Design the piston for a double-acting air cylinder with an oval bore, part of a robot gripper.

- Bore: 62 x 36 mm with fully round ends, hard anodised aluminium.
- Rod: a 9.96 mm seat, 18.1 mm long, behind a 15.96 mm shoulder. At the rear an 18 mm spigot is screwed against the seat's end.
- The rod is turned by hand to set the stroke, and must turn inside the piston without leaking.
- Air at 6 bar acts on either side: 1,170 N toward the rod, 1,050 N away from it.
- Travel 82 mm at about 134 mm/s, up to 600 double strokes an hour. The piston's rear face meets the cylinder's cap at the end, on a ledge that reaches 1 mm in from the bore's wall; inside it the cap is recessed.
- The rod has its own guide bush.
- 200 a year.

Acetal lands quietly on the cap, and needs no separate wear strip should it touch the anodised bore. An oval cannot be turned, so I mill it from plate and sink the seal groove with a disc cutter.

The piston stays 0.3 mm clear of the bore all round, since the rod's bush guides it. A groove 4 mm wide in mid-length holds a 3 mm O-ring. It leaves 2.5 mm to the bore's wall, which squeezes the ring by 17%.

At 18 mm long, the piston has 0.1 mm of float on its seat, so the rod turns freely. A recess of 12.4 x 2 mm at the rear holds a 1.5 mm O-ring on the rod, and the spigot covers it.

When air pushes the piston rearward, the spigot's ring outside that recess takes the load: 1,050 / 134 mm² = 8 MPa, which acetal bears.

At the cap, the piston lands on the 1 mm ledge, so its rear chamfer is only 0.1 mm. With the gap, that leaves 0.6 mm of ledge: 1,050 / 96 mm² = 11 MPa. A chamfer of 0.5 mm, as at the front, would leave 0.2 mm, and 1,050 / 32 mm² = 33 MPa would crush the edge and let the stop creep.

The model, in build123d:

```python
"""Piston."""

from build123d import *

LEAD = 0.5                          # lead-in chamfers
REAR_EDGE = 0.1                     # rear chamfer, small because the piston lands on its rim
BORE_H = 62
BORE_W = 36
PISTON_L = 18
PISTON_PLAY = 0.3
PISTON_GLAND = 2.5
PISTON_GROOVE = 4
SEAT_D = 10
SEAT_GLAND = (12.4, 2)
HIGH = (Align.CENTER, Align.CENTER, Align.MAX)


def bore(d, depth, lead=0):
    """A hole from the face inward, with its lead-in."""
    Cylinder(d / 2, depth, align=HIGH, mode=Mode.SUBTRACT)
    if lead:
        Cone(d / 2, d / 2 + lead, lead, align=HIGH, mode=Mode.SUBTRACT)


def oval(inset=0):
    """The cylinder's bore, made smaller all round by inset."""
    with BuildSketch() as sketch:
        SlotOverall(BORE_H - 2 * inset, BORE_W - 2 * inset, rotation=90)
    return sketch.sketch


land = (PISTON_L - PISTON_GROOVE) / 2
with BuildPart() as piston:
    extrude(oval(PISTON_PLAY), PISTON_L)
    chamfer(piston.edges().group_by(Axis.Z)[0], LEAD)
    chamfer(piston.edges().group_by(Axis.Z)[-1], REAR_EDGE)
    extrude(Pos(Z=land) * (oval(-1) - oval(PISTON_GLAND)), PISTON_GROOVE, mode=Mode.SUBTRACT)
    with Locations((0, 0, PISTON_L)):
        bore(*SEAT_GLAND)
        bore(SEAT_D, PISTON_L)

result = piston.part
```
